Two identical arms fold like an elbow behind a rack drawer and carry its cable harness. We need 4,000 a year.

Take the fixed pivot as datum. The elbow pivot is 354 mm along and 26 mm to one side. Both pivots are 6 mm shoulder screws with 12 mm washers. At the fixed end the 4 mm shoulder also holds two 1 mm nylon washers and a wave washer needing 0.8 mm.

Folded, the second arm lies beside this one, turned over. The fixed pivots are 24 mm apart across the arms, which spread to about 48 mm near the elbow, and the arms' backs are 12.6 mm apart in height. The 6 mm harness lies along the arm and turns at the elbow with a 25 mm radius.

Drawer out, the arm hangs from the fixed pivot under 1.5 N in all, and must not sag into the unit below.

The shoulder leaves 1.2 mm for the arm, so that is the sheet. A flat strip 18 mm wide would sag: its second moment of area is 2.6 mm⁴, and 1.5 N spread over 309 mm bends it about 10 mm. With both edges turned up to 6.5 mm the figure is 117 mm⁴ and the sag about 0.2 mm. The channel also cradles the harness.

At 18 mm wide, two channels pass each other at 24 mm spacing with 6 mm between them. The channel starts 10 mm behind the pivot and stops at 309 mm. From there a flat tab, 13 mm wide, cranks sideways to the elbow hole. The crank lets the arms lie apart when folded, so the cable's loop fits between them.

Both holes are 6.2 mm for the 6 mm shoulders. The arm is DC01 steel, laser-cut, bent and zinc-plated. The same piece, turned over, makes the other half.

CAD program (FreeCAD, mm):

```python
"""Link arm. A channel from behind its pivot on; the cranked tab keeps the two arms a cable's loop apart."""

import FreeCAD as App
import Part
from FreeCAD import Vector

LINK_T, LINK_W, LINK_H, LINK_CHANNEL, LINK_EYE, TAB_W = 1.2, 18, 6.5, (-10, 309), (354, 26), 13
PIVOT_D = 6

half, knee = LINK_W / 2, (LINK_CHANNEL[1] + TAB_W, 0)
inner = half - LINK_T
bend = 2 * LINK_T  # outside radius; the inside one is the sheet's thickness


def rounded_bar(half_width, bottom, top, radius):
    """Bar along the channel, its two long bottom edges rounded."""
    bar = Part.makeBox(
        LINK_CHANNEL[1] - LINK_CHANNEL[0],
        2 * half_width,
        top - bottom,
        Vector(LINK_CHANNEL[0], -half_width, bottom),
    )
    edges = [
        e for e in bar.Edges
        if e.BoundBox.ZMax < bottom + 0.01 and e.BoundBox.YLength < 0.01
    ]
    return bar.makeFillet(radius, edges)


def slot(a, b):
    """Round-ended plate from a to b."""
    a, b = Vector(*a, 0), Vector(*b, 0)
    along = (b - a).normalize() * (TAB_W / 2)
    across = Vector(-along.y, along.x, 0)
    outline = Part.Wire([
        Part.LineSegment(a - across, b - across).toShape(),
        Part.Arc(b - across, b + along, b + across).toShape(),
        Part.LineSegment(b + across, a + across).toShape(),
        Part.Arc(a + across, a - along, a - across).toShape(),
    ])
    return Part.Face(outline).extrude(Vector(0, 0, LINK_T))


# Channel
link = rounded_bar(half, 0, LINK_H, bend).cut(
    rounded_bar(inner, LINK_T, LINK_H + 1, LINK_T)
)

# Cranked tab
for a, b in (((LINK_CHANNEL[1], 0), knee), (knee, LINK_EYE)):
    link = link.fuse(slot(a, b)).removeSplitter()

# Pivot holes
for x, y in ((0, 0), LINK_EYE):
    link = link.cut(Part.makeCylinder((PIVOT_D + 0.2) / 2, LINK_T + 2, Vector(x, y, -1)))

result = link
Part.show(result)
```
